The equipment box of a blimp drone hangs close under a hull of 0.1 mm film. Something soft must lie between the box's top and the film. Datum: the middle of the deck's upper face, in mm.

- Deck: flat, level with the top of a thin wall around it. The wall measures 208 × 336 outside, with corners of 34 radius.
- Four screw heads stand on the deck at (±96.85, ±43), each 7.6 across and 2.2 high.
- Neither wall, corners nor heads may touch the film, even when the box shifts.
- Cords carry the box; a 2 g knock can still press it upward with about 140 N.
- The reinforced patch on the hull is 248 × 376; stay within it.
- As light as possible; 12 a year.

Only the rim and the screw heads can hurt the film, so I make a frame and leave the middle of the deck bare. That saves over 60% of the foam that a full sheet would need.

It is cut in one piece from 6 mm closed-cell foam, which takes up no water. Outside it measures 220 × 348 mm, so it overhangs the wall by 6 mm all round and covers the hard edge when the box shifts. The opening is 164 × 292 mm, which leaves a band 28 mm wide.

Four 9 mm holes let the screw heads sink 3.8 mm below the top face. The frame has about 27,200 mm² of surface, but its overhang has nothing under it. Deck and wall back about 20,900 mm², so 140 N presses on the film's patch with only 6.7 kPa.

The part in build123d (millimetres):

```python
"""Deck cushion."""

from build123d import *

GLUE = 0.15
TUB_W = 208
TUB_L = 336
TUB_CORNER = 34
TUB_WALL = 1.5
TUB_INSIDE = TUB_W / 2 - TUB_WALL - GLUE
CUSHION = 6
CUSHION_OUT = 6
CUSHION_IN = 22
CUSHION_HOLE = 9
POST_AT = 43
POST_SLEEVE = 11
POSTS = [(side * (TUB_INSIDE - POST_SLEEVE / 2), y) for y in (-POST_AT, POST_AT) for side in (-1, 1)]
CUT = Mode.SUBTRACT


def tub_outline(inset=0):
    return RectangleRounded(TUB_W - 2 * inset, TUB_L - 2 * inset, TUB_CORNER - inset, mode=Mode.PRIVATE)


with BuildPart() as cushion:
    with BuildSketch():
        add(tub_outline(-CUSHION_OUT))
        add(tub_outline(CUSHION_IN), mode=CUT)
        with Locations(*POSTS):
            Circle(CUSHION_HOLE / 2, mode=CUT)
    extrude(amount=CUSHION)

result = cushion.part
```
